- Rubbing half of a dust seal between two parts of a robot's elbow.
- Datum: the steel flange face of the gear unit, on the joint's axis. The seal rubs here.
- Twelve screw heads stand 4 mm high on that face and reach out to Ø109.
- Round it is the housing's skirt, bore 115.4, with a wall of 2.3 mm that can't be cut into.
- The facing socket's mouth lies 6 mm from the datum. A foam ring, 2 mm thick when free, Ø109.9 to Ø114.4, sits on it and pushes this part toward the steel. The foam should be squeezed by about a third.
- Turns at up to 180°/s, both ways, without grease.
- Grinding dust and splashes outside.
- Quantity: 1,000 a year.

The wall is too thin for a groove, so the ring has to live inside the skirt and reach past the screw heads to the steel. Its height follows from the foam: 2 mm squeezed to 1.3 leaves 6 − 1.3 = 4.7 mm.

The bore is 110.4, which clears the heads by 0.7 mm a side. The outside is 114.4, 0.5 mm clear of the skirt, so it rubs on its end face only. That leaves a wall of 2 mm, and the end face matches the foam's width closely.

At 180°/s the rim moves at about 0.18 m/s, dry. PTFE slides on steel without grease and needs little force from the foam. A section 2 wide and 4.7 high is too tall to cut from thin sheet, so I turn it and part it off. The plain rectangular section can go in either way up.

The model, in FreeCAD:

```python
"""Elbow slide ring. Its foam end lies on z = 0, and the steel face, the brief's datum, at z = 4.7."""

import FreeCAD as App
import Part
from FreeCAD import Vector

ELBOW_SEAM_SPIGOT = 110
NARROW_SEAL_TOP = 0.3  # how far inside the housing's mouth the foam meets this ring
LARGE_GEAR_FLANGE = 9
LARGE_SEAT = 14
ELBOW_SKIRT = 115.4


def ring(bore, outside, z0, z1):
    base = Vector(0, 0, z0)
    return Part.makeCylinder(outside / 2, z1 - z0, base).cut(Part.makeCylinder(bore / 2, z1 - z0, base))


def elbow_slide_ring():
    """The elbow's wall has no room for a rebate. Its ring lies in the skirt, round the screw heads, and runs on the gear's steel flange."""
    return ring(ELBOW_SEAM_SPIGOT + 0.4, ELBOW_SKIRT - 1, 0, LARGE_SEAT - LARGE_GEAR_FLANGE - NARROW_SEAL_TOP)


result = elbow_slide_ring()
Part.show(result)
```
